Upper half of the dry pod in a pool robot, 3 m down; 60,000 a year. Datum: sealing face and pod axis, z up.

- Cover below: centring lip 127.2 mm across, 2 high; sealing ring 133 × 3; twelve 3.5 mm screws on radius 76.5, every 30° from 15°, but the fourth at 108°.
- Two motors, 36 × 50, at (40, 9) and (-40, -9), each under a 2 mm plate whose top is at z 44.5. Pilots of 13 mm reach z 47. Plate screws: 25 mm either side, at 110°. On the same line, 12.5 mm either side, the motor's two M3 screws have heads 5.6 mm across, which stand 2.4 mm above the plate.
- Shaft seals 10 × 4, from z 47.5.
- Battery 37 × 69 between the motors, its cradle screwed at (0, ±44), z 36.5.
- Pumps on top, z 61.7; screws from the rear shaft at (-36, 0), (3, 32), (8, -40), the front turned half round.
- The robot's shell, z 62, at (±18, ±55).

Motor heat must leave through the roof.

Everything hangs on this part, and it must stay tight, so I mould it in PC-ABS: stiff, tough and low in shrinkage.

The motors reach out to radius 59, which sets the pod at 65.3 mm outside with a 3 mm wall. At 3 m the roof carries 0.03 N/mm². As a freely supported disc it sees 1.24 × 0.03 × 61.5² / 3² = 16 N/mm², safe for PC-ABS. I keep the roof flat inside, so the motor plates lie full on it and lose their heat to the water. Only over the heads of the motors' screws is it hollowed, 2.8 mm deep, each hollow closed by a blister outside.

No screw may pierce the pod. The plates' bosses rise above the roof and stay closed at the top, and the posts for pumps and shell have blind pilots from outside. Only the two shafts pass through, each with a seat for its seal right over the motor's pilot.

The groove is 4 mm wide and 2.2 deep, which squeezes the 3 mm ring by 27 %. The twelve screw bosses stand outside it, each tied to the wall by a gusset.

The model, in CadQuery:

```python
"""Pod body. The sealing face, the brief's z 0, lies here at z = 66.5."""

import math
import cadquery as cq

POD_R = 65.3
POD_WALL = 3
POD_SPLIT = 66.5
POD_TOP = 114
POD_LIP_R, POD_LIP_H = 63.6, 2  # the cover's lip centres it in the body
FLANGE_R, FLANGE_T, EAR_R, EAR_H, GUSSET_T = 72.8, 4.3, 76.5, 11.5, 1.8
EAR_ANGLES = [15 + 30 * k + 3 * (k == 3) for k in range(12)]  # one ear is off pitch: the cover fits one way
RING_BORE, RING_CORD, GROOVE_W, GROOVE_DEEP = 133, 3, 4, 2.2  # a ring of 50 Shore A; midway between two screws it stays squeezed by 23%, and by 19% after creep
POD_POSTS, POD_POST_Z = [(x, y) for x in (-18, 18) for y in (-55, 55)], 128.5
MOTOR_AT = (40, 9)
MOTOR_Z = 109
MOTOR_PILOT = 13
MOTOR_PILOT_H = 4.5
MOTOR_HOLES = 12.5
SHAFT_D = 4
PLATE_HOLES = 25
PLATE_TURN = 110
SEAL_D, SEAL_W = 10, 4
PUMP_Z = 128.2
PUMP_SCREWS = [(-36, 0), (3, 32), (8, -40)]
CRADLE_EAR_Y = 44
CRADLE_TOP = 103
PILOT_S = 2.3
PILOT_M = 2.8
BOSS_S = 6.2
BOSS_M = 7.2
LEAD_IN = 0.4
POD_ROOF = POD_TOP - POD_WALL
SEAL_Z = MOTOR_Z + MOTOR_PILOT_H + 0.5
ENDS = (-1, 1)  # nose and tail


def shift(x, y):
    return cq.Location((x, y, 0))


def turn(angle):
    return cq.Location((0, 0, 0), (0, 0, 1), angle)


def placed(body, places):
    """Copies of a body, one at each place."""
    return cq.Workplane("XY").newObject([body.val().moved(place) for place in places])


def post(d, z0, z1, draft=0.7):
    """A round boss or core pin: d across at z1, growing toward its root at z0."""
    root = d / 2 + abs(z1 - z0) * math.tan(math.radians(draft))
    return cq.Workplane(obj=cq.Solid.makeCone(root, d / 2, abs(z1 - z0), cq.Vector(0, 0, z0), cq.Vector(0, 0, z1 - z0)))


def pilot(d, z0, z1):
    """A cored hole from its mouth at z0 to z1, d across at half its depth, with a lead-in."""
    lean, inward = abs(z1 - z0) / 2 * math.tan(math.radians(0.55)), math.copysign(LEAD_IN, z1 - z0)
    return turned([(0, z0), (d / 2 + lean + LEAD_IN, z0), (d / 2 + lean, z0 + inward), (d / 2 - lean, z1), (0, z1)])


def slab(length, width, z0, z1, draft=0.8):
    """A rib: length x width at z1, growing toward its root at z0."""
    spread = 2 * (z1 - z0) * math.tan(math.radians(draft))
    return cq.Workplane("XY", origin=(0, 0, z0)).rect(length + spread, width + spread).extrude(z1 - z0, taper=draft)


def turned(points):
    """A solid of revolution about z through (radius, z) points; a third number rounds that corner."""
    corners = [p[:2] for p in points]
    section = cq.Sketch().polygon(corners + corners[:1])
    for r, z, radius in [p for p in points if len(p) == 3]:
        section = section.reset().vertices(cq.selectors.NearestToPointSelector((r, z, 0))).fillet(radius).reset()
    return cq.Workplane("XZ").placeSketch(section).revolve(360, (0, 0, 0), (0, 1, 0))


def end_place(end):
    """What is drawn for the tail (end 1) stands turned half round at the nose (end -1)."""
    return turn(90 - 90 * end)


def pump_places():
    return [end_place(end) * shift(*MOTOR_AT) for end in ENDS]


def ear_places():
    return [turn(angle) * shift(EAR_R, 0) for angle in EAR_ANGLES]


def plate_holes(apart=PLATE_HOLES):
    return [place * turn(PLATE_TURN) * shift(j * apart, 0) for place in pump_places() for j in (-1, 1)]


def pump_posts():
    return [place * shift(*p) for place in pump_places() for p in PUMP_SCREWS]


def flange(z0, z1):
    spread = 2 * (z1 - z0) * math.tan(math.radians(1))
    ear = cq.Workplane("XY", origin=(0, 0, z0)).slot2D(16 + spread, 10 + spread).extrude(z1 - z0, taper=1)
    return post(2 * FLANGE_R, z0, z1, 1).union(placed(ear, [place * shift(-3, 0) for place in ear_places()]))


r, groove = POD_R - 0.8, (RING_BORE + RING_CORD) / 2
pod = flange(POD_SPLIT, POD_SPLIT + FLANGE_T)
pod = pod.union(turned([(0, POD_SPLIT + 1), (POD_R, POD_SPLIT + 1), (r, POD_TOP, 4), (0, POD_TOP)]))

pod = pod.union(placed(post(BOSS_M, POD_SPLIT + 1, POD_SPLIT + EAR_H), ear_places()))
gusset = slab(EAR_R - POD_R, GUSSET_T, POD_SPLIT + 1, POD_SPLIT + EAR_H - 0.5)  # a gusset ties each boss to the wall
pod = pod.union(placed(gusset, [place * shift((POD_R - EAR_R) / 2 - 1, 0) for place in ear_places()]))

pod_posts = [shift(*p) for p in POD_POSTS]
pod = pod.union(placed(post(BOSS_M, POD_TOP - 2, POD_POST_Z), pod_posts))
pod = pod.cut(placed(pilot(PILOT_M, POD_POST_Z, POD_TOP), pod_posts))

pod = pod.union(placed(post(BOSS_S, POD_TOP - 2.5, PUMP_Z), pump_posts()))
pod = pod.cut(placed(pilot(PILOT_S, PUMP_Z, POD_TOP), pump_posts()))

pod = pod.union(placed(post(SEAL_D + 5.4, POD_TOP - 1, SEAL_Z + SEAL_W + 2.3, 1), pump_places()))
pod = pod.union(placed(post(MOTOR_PILOT + 5.4, POD_TOP - 1, SEAL_Z + 2, 1), pump_places()))

# blisters over the heads of the motors' screws
pod = pod.union(placed(post(11, POD_TOP - 1, POD_TOP + 2.5, 3), plate_holes(MOTOR_HOLES)))
pod = pod.union(placed(post(BOSS_S, POD_TOP - 1, POD_TOP + 7.3), plate_holes()))

pod = pod.cut(turned([(0, POD_SPLIT - 1), (POD_R - POD_WALL, POD_SPLIT - 1), (r - POD_WALL, POD_ROOF, 1.5), (0, POD_ROOF)]))
pod = pod.cut(post(2 * POD_LIP_R + 0.5, POD_SPLIT - 1, POD_SPLIT + POD_LIP_H + 0.3, 2))

# pilot for the motor, seat for the shaft seal, and the shaft's hole
bore = SHAFT_D / 2 + 0.6
seat = turned([(0, POD_ROOF - 1), (MOTOR_PILOT / 2 + 0.06, POD_ROOF - 1), (MOTOR_PILOT / 2 + 0.06, SEAL_Z - 0.3), (SEAL_D / 2 + 0.4, SEAL_Z - 0.3),
               (SEAL_D / 2, SEAL_Z + 0.3), (SEAL_D / 2, SEAL_Z + SEAL_W), (bore, SEAL_Z + SEAL_W), (bore, SEAL_Z + 8), (0, SEAL_Z + 8)])
pod = pod.cut(placed(seat, pump_places()))

pod = pod.cut(placed(post(6.2, POD_ROOF - 1, POD_ROOF + 2.8, 3), plate_holes(MOTOR_HOLES)))
pod = pod.cut(placed(pilot(PILOT_S, POD_ROOF, POD_TOP + 5.2), plate_holes()))

cradle_posts = [shift(0, y) for y in (-CRADLE_EAR_Y, CRADLE_EAR_Y)]
pod = pod.union(placed(post(BOSS_S, POD_ROOF + 1, CRADLE_TOP), cradle_posts))
pod = pod.cut(placed(pilot(PILOT_S, CRADLE_TOP, POD_ROOF + 0.4), cradle_posts))

pod = pod.cut(turned([(groove - GROOVE_W / 2 - 0.1, POD_SPLIT - 0.1), (groove + GROOVE_W / 2 + 0.1, POD_SPLIT - 0.1),
                      (groove + GROOVE_W / 2, POD_SPLIT + GROOVE_DEEP, 0.4), (groove - GROOVE_W / 2, POD_SPLIT + GROOVE_DEEP, 0.4)]))
pod = pod.cut(placed(pilot(PILOT_M, POD_SPLIT, POD_SPLIT + EAR_H + 0.1), ear_places()))

result = pod
```
